- One of four links that hang a drone's plastic tank, with the battery in its top, under the frame.
- Below: an M5 threaded insert in the tank, facing up. Above: an M4 bolt through the frame's flat underside, on the same vertical line, 139 mm higher. Its nut goes on from below.
- Load: a quarter of 31 kg, at 2.3 times gravity in a hard climb, or 175 N.
- The tank's shrinkage varies, so the insert may stand up to 2 mm off line, fore, aft or to either side.
- To one side, a 200 mm wide battery slides past, 20 mm from the screw line.
- Right under the frame, a leg's socket stands 13 mm from the screw line toward the drone's middle, and a plastic cover begins 9 mm from it on the other side.
- Both screws must be reachable from the front or rear.
- Wet with crop chemicals; 800 a year.

The link has to be strong in pull but soft fore and aft, which is what a thin strip does. I bend it from 2 mm 5052 sheet into a C: a tall web with a foot at each end. The laser cuts the blank and both holes, two bends shape it, and anodising after them guards it against the crop chemicals.

The strip is 16 mm wide, so it stays 12 mm clear of the passing battery. The web stands behind the screws, its back face 10.5 mm from their line, and leaves the front open for the key and the nut.

A 2 mm offset fore or aft bends the web with only about 7 N. The pull acts 9.5 mm from the web's middle. If the feet could turn freely, that would give 175 × 9.5 / 10.67 = 156 MPa, still under the sheet's usual yield of about 190 MPa. Screwed flat, they see less. Sideways the strip is stiff, and two round clearance holes would give only 0.25 mm at each screw, or 0.5 mm of the 2 mm needed. So the lower hole is a slot, 5.5 mm fore and aft by 8.5 mm across. It lets the M5 screw stand 1.75 mm to either side, and the upper hole's 0.25 mm makes up the 2 mm. The screw has a flanged head, 11.8 mm across, which bears on both long sides of the slot wherever it stands.

CAD program (FreeCAD, mm):

```python
"""Tank hanger."""

import FreeCAD as App
import Part
from FreeCAD import Vector

ARM_Z = 630  # arm axis above the floor
CLEAR = {3: 3.4, 4: 4.5, 5: 5.5, 6: 6.6}
PLATE_T, PLATE_GAP = 2, 46
BELLY_Z = ARM_Z - PLATE_GAP / 2 - PLATE_T
TANK_TOP = 465
INSERT_FLANGE = 1
HANGER_W, HANGER_FOOT, HANGER_WEB, SHEET_T = 16, 8, 10.5, 2
HANGER_SLOT = 8.5  # the lower hole's length across: the tank's insert may stand 2 mm to either side


def edges_across(shape, y):
    """The edges along x that lie at y."""
    return [e for e in shape.Edges if abs(e.CenterOfMass.x) < 1e-4 and abs(e.CenterOfMass.y - y) < 1e-4]


HANGER_H = BELLY_Z - TANK_TOP - INSERT_FLANGE

t, web, foot = SHEET_T, -HANGER_WEB, HANGER_FOOT
points = [(foot, 0), (foot, t), (web + t, t), (web + t, HANGER_H - t), (foot, HANGER_H - t), (foot, HANGER_H), (web, HANGER_H), (web, 0)]
profile = Part.makePolygon([Vector(-HANGER_W / 2, y, z) for y, z in [*points, points[0]]])
hanger = Part.Face(profile).extrude(Vector(HANGER_W, 0, 0))
hanger = hanger.makeFillet(t, edges_across(hanger, web + t))
hanger = hanger.makeFillet(2 * t, edges_across(hanger, web))

# the lower screw's slot; its flanged head covers it
r = CLEAR[5] / 2
c = HANGER_SLOT / 2 - r
slot = Part.Wire([
    Part.LineSegment(Vector(-c, -r, 0), Vector(c, -r, 0)).toShape(),
    Part.Arc(Vector(c, -r, 0), Vector(c + r, 0, 0), Vector(c, r, 0)).toShape(),
    Part.LineSegment(Vector(c, r, 0), Vector(-c, r, 0)).toShape(),
    Part.Arc(Vector(-c, r, 0), Vector(-c - r, 0, 0), Vector(-c, -r, 0)).toShape(),
])
hanger = hanger.cut(Part.Face(slot).extrude(Vector(0, 0, t)))
hanger = hanger.cut(Part.makeCylinder(CLEAR[4] / 2, t, Vector(0, 0, HANGER_H - t)))

result = hanger
Part.show(result)
```
